All power, signals and air enter a robot through one removable plate at the back of its base. Positions are from the plate's centre, seen from outside, x to the right and y up.

- The base's rear face is 122 mm high and 175 mm wide at its narrowest. Its opening is 160 × 98 mm, with M5 threads at x ±81, y ±53.
- A bulkhead socket sits centrally outside: flange 124 × 90 × 5 mm, M5 × 10 screws at x ±55, y ±32.5. Its inserts, 72 × 66 mm together, reach 4 mm into the plate.
- An air union with an M14 × 1 thread and 17 mm collar sits at x 71, y −24.
- An earth bar, 8 × 86 × 9 mm, lies inside at x −65, held by M4 × 14 screws at y ±38. It must make metal contact.
- A heavy plug is pushed in and pulled off by hand.
- Indoors, IP40; 800 a year.

Everything screws into this plate, so thread depth sets its thickness. At 6 mm, the M5 socket screws and M4 earth screws each engage 5 mm, and the air union gets six turns. No loose nuts are needed inside the base. Mild steel S235 holds these threads and stays stiff when the plug is pushed in.

The plate is 174 × 118 mm with 5 mm corners, just inside the base's face, and overlaps the opening by 7 mm at the sides and 10 mm above and below. The window is 82 × 74 mm: the inserts fit with 4 to 5 mm to spare, and the socket's flange still covers it all round. The corner holes are 5.5 mm.

Outline and window are laser-cut; holes and threads follow in a jig. The plate is tumbled and powder-coated, with the threads plugged and the patch under the earth bar masked.

The part in CadQuery (millimetres):

```python
"""Connector plate."""

import cadquery as cq


def grid(wide, high):
    return [(i * wide / 2, j * high / 2) for i, j in ((1, 1), (-1, 1), (-1, -1), (1, -1))]


CLEAR = {3: 3.4, 4: 4.5, 5: 5.5, 6: 6.6, 8: 9, 10: 11, 12: 13.5, 14: 15.5}  # ISO 273
PANEL, PANEL_T = (174, 118), 6  # connector plate
SOCKET_WINDOW = (82, 74)
SOCKET_AT = grid(110, 65)
AIR_IN_AT, EARTH_AT, BULKHEAD = (71, -24), (-65, 0), 14
EARTH_BAR_AT = [(0, -38), (0, 38)]

window = (
    cq.Workplane("XY")
    .box(*SOCKET_WINDOW, PANEL_T, centered=(True, True, False))
    .edges("|Z").fillet(3)
)

plate = (
    cq.Workplane("XY")
    .box(*PANEL, PANEL_T, centered=(True, True, False))
    .edges("|Z").fillet(5)
    .cut(window)
    .faces(">Z").workplane(origin=(0, 0, PANEL_T))
    .pushPoints(SOCKET_AT).hole(5)
    .pushPoints([(EARTH_AT[0] + x, EARTH_AT[1] + y) for x, y in EARTH_BAR_AT]).hole(4)
    .pushPoints([AIR_IN_AT]).hole(BULKHEAD)
    .pushPoints(grid(162, 106)).hole(CLEAR[5])
)

result = plate
```
